A robot vacuum needs a hand-opened cover over its dust bin and water tank. Coordinates in mm: x left, y back, z up from the floor, origin under the body's centre.

The cover turns about y 12, z 77.25. Two 2 mm steel pins lie on that line. They are pressed in from outside once the cover is in place, stick out of fixed knuckles that occupy x 130 to 140 on each side, 5.5 mm thick, and end at x 151. Ahead of y 9 lies a fixed deck at z 80, and the cover should be flush with it. The deck's edge is bevelled, from y 9 at z 76.8 to y 7.9 at the top, to make room for the open cover. Behind, it rests on a deck at z 74.5 that is level out to about radius 154. Bin and tank tops reach z 77.5.

Fixed magnets, 8 mm across, lie at (74, 121) and (106, 93) with their faces at z 76; matching ones 2 mm thick go in the cover. Open, it should lean past upright on a turret edge that is rounded by 2 mm about y 0.4, z 98. Make 100,000 a year.

The space between the bin and the flush surface is only 2.5 mm, so the plate can't be thick. I make it 1.8 mm ABS, moulded, with its underside at z 78.2. That leaves 0.7 mm over bin and tank.

A rim turned down to the rear deck at radius 151 stiffens the edge, and two ribs stiffen the wide left side. A rounded nose along the hinge line lets the front edge roll past the fixed deck. Ears outside the knuckles run on the pins in 2.2 mm holes, which two core pins form. The ears are 5 mm thick: at the knuckles' 5.5 mm their round undersides would touch the rear deck, and now they turn 0.25 mm above it. The nose's full round would touch that deck too when the lid is fully open, so its front is cut off upright at y 10, which leaves 0.27 mm and keeps its top flush.

The magnets sit in round bosses and stop 0.2 mm short of the fixed ones, so the rim, not the magnets, takes the closing knock. A 40 mm wide notch lies under the rear edge. Its ends lean 3 degrees, because the mould halves shut along them. But it is only 3.1 mm high, which admits a fingernail and no more. So a lip as wide as the notch and 2.4 mm thick carries the top edge out to radius 158. I ask the rear deck's designer for a hollow under it, 40 mm wide, sunk 9 mm from radius 151 outward and open to the back; that leaves 12 mm for the finger. The lid opens about 108 degrees before it meets the turret, so it stays open by its own weight.

The model, in build123d:

```python
"""Lid."""

from functools import cache
from math import radians, tan
from build123d import *

DRAFT = 0.6
PLAY, GLUE = 0.2, 0.08  # on diameter: a running fit, a glued seat
SHUT = 3.0
SUB = Mode.SUBTRACT
BODY_R, HEIGHT = 160.0, 100.0
DECK_R, DECK_Z, DECK_Y = 151.0, 80.0, 9.0
REAR_DECK_Z = 74.5
KNUCKLE_R, KNUCKLE_X = 2.75, (130.0, 140.0)
HINGE_Y, HINGE_Z = DECK_Y + 3, DECK_Z - KNUCKLE_R
EAR_R, NOSE_Y = 2.5, HINGE_Y - 2  # ears and nose turn at least 0.25 above the rear deck
LIP_R = 158.0  # the finger lip reaches out over a hollow in the rear deck
MAGNETS, MAGNET, MAGNET_Z = [(74, 121), (106, 93)], (8.0, 2.0), 76.0  # two pairs hold the lid shut over a full tank
ALONG_X = Plane.YZ.location


def rect(x0, x1, y0, y1, r=0.0, grow=0.0):
    """A rectangle between these limits, with corners of radius r, grown all round."""
    with BuildSketch() as sketch:
        with Locations(((x0 + x1) / 2, (y0 + y1) / 2)):
            w, h = abs(x1 - x0) + 2 * grow, abs(y1 - y0) + 2 * grow
            RectangleRounded(w, h, r + grow) if r and r + grow > 0 else Rectangle(w, h)
    return sketch.sketch


def pad(outline, z0, z1, draft=DRAFT):
    """The outline, at its size at z0, extruded to z1; it narrows on the way by the draft."""
    face = outline.faces()[0]
    solid = Solid.extrude(face.moved(Pos(0, 0, z0)), (0, 0, z1 - z0))
    if not draft:
        return solid
    sides = [f for f in solid.faces() if abs(f.normal_at().Z) < 0.5]
    return solid.draft(sides, Plane((0, 0, z0), z_dir=(0, 0, 1 if z1 > z0 else -1)), draft)


def block(x0, x1, y0, y1, z0, z1, draft=0.0):
    return pad(rect(x0, x1, y0, y1), z0, z1, draft)


def peg(at, z0, z1, d, draft=DRAFT):
    """A round of diameter d at z0, which narrows toward z1 by the draft."""
    plane, h = Plane((*at, z0), x_dir=(1, 0, 0), z_dir=(0, 0, 1 if z1 > z0 else -1)), abs(z1 - z0)
    return Solid.make_cone(d / 2, d / 2 - h * tan(radians(draft)), h, plane) if draft else Solid.make_cylinder(d / 2, h, plane)


def rod(at, z0, z1, d):
    return peg(at, z0, z1, d, 0)


def spun(profile, at=(0, 0), angle=360):
    """A profile of (radius, z) revolved about the upright through at."""
    face = Face(Wire.make_polygon([(r, 0, z) for r, z in profile]))
    return Solid.revolve(face, angle, Axis.Z).moved(Pos(*at))


def bore(at, z0, z1, d, lead=0.3, draft=0.0):
    """A hole from z0 to z1, with a lead-in chamfer at z0."""
    way = 1 if z1 > z0 else -1
    return spun([(0, z0), (d / 2 + lead, z0), (d / 2, z0 + way * lead), (d / 2 - abs(z1 - z0) * tan(radians(draft)), z1), (0, z1)], at)


def both(*solids):
    """These and their mirror images on the robot's other side."""
    return [*solids, *(s.mirror(Plane.YZ) for s in solids)]


def finger_notch(reach):
    return block(-20, 20, DECK_R - 6, reach, DECK_Z - 2.4, REAR_DECK_Z, -SHUT)


def finger_lip():
    """The lip by which a fingertip lifts the lid, as wide as the notch's roof."""
    low = DECK_Z - 2.4
    profile = [(DECK_R - 1.5, low), (LIP_R, low), (LIP_R - 0.1, DECK_Z - 0.8), (LIP_R - 0.9, DECK_Z), (DECK_R - 1.5, DECK_Z)]
    return spun(profile) & block(-20, 20, 0, BODY_R, low, DECK_Z, DRAFT)


@cache
def make_lid():
    r, z0, ear = DECK_R, REAR_DECK_Z, (KNUCKLE_X[1] + 0.3, 149.5)
    with BuildPart() as lid:
        with BuildSketch(Plane.XZ):
            Polygon((0, DECK_Z - 1.8), (r - 1.9, DECK_Z - 1.8), (r - 1.8, z0), (r, z0), (r - 0.1, DECK_Z - 0.8), (r - 0.9, DECK_Z), (0, DECK_Z), align=None)
        revolve(revolution_arc=180)
        add(block(-BODY_R, BODY_R, -1, HINGE_Y, 0, HEIGHT), mode=SUB)
        nose = rod((HINGE_Y, HINGE_Z), -ear[1], ear[1], 2 * KNUCKLE_R).moved(ALONG_X)
        add([nose & block(-ear[1], ear[1], NOSE_Y, HINGE_Y, DECK_Z - 1.8, DECK_Z), *both(rod((HINGE_Y, HINGE_Z), *ear, 2 * EAR_R).moved(ALONG_X), block(*ear, HINGE_Y, HINGE_Y + EAR_R, HINGE_Z, DECK_Z - 1))])
        add([block(x - 0.6, x + 0.6, 22, 92 - abs(x) / 2 + 38, DECK_Z - 1, DECK_Z - 3.6) for x in (70, 100)])
        add([peg(p, DECK_Z - 1.8, MAGNET_Z + PLAY, MAGNET[0] + 2.6) for p in MAGNETS])
        add([bore(p, MAGNET_Z + PLAY, DECK_Z - 1.8, MAGNET[0] + 2 * GLUE) for p in MAGNETS], mode=SUB)
        add(both(block(KNUCKLE_X[0] - 0.3, ear[0], 0, HINGE_Y + KNUCKLE_R + 1.5, 0, HEIGHT), rod((HINGE_Y, HINGE_Z), ear[0], BODY_R, 2 + PLAY).moved(ALONG_X)), mode=SUB)
        add(finger_lip())
        add(finger_notch(r + 1), mode=SUB)
    return lid.part


result = make_lid()
```
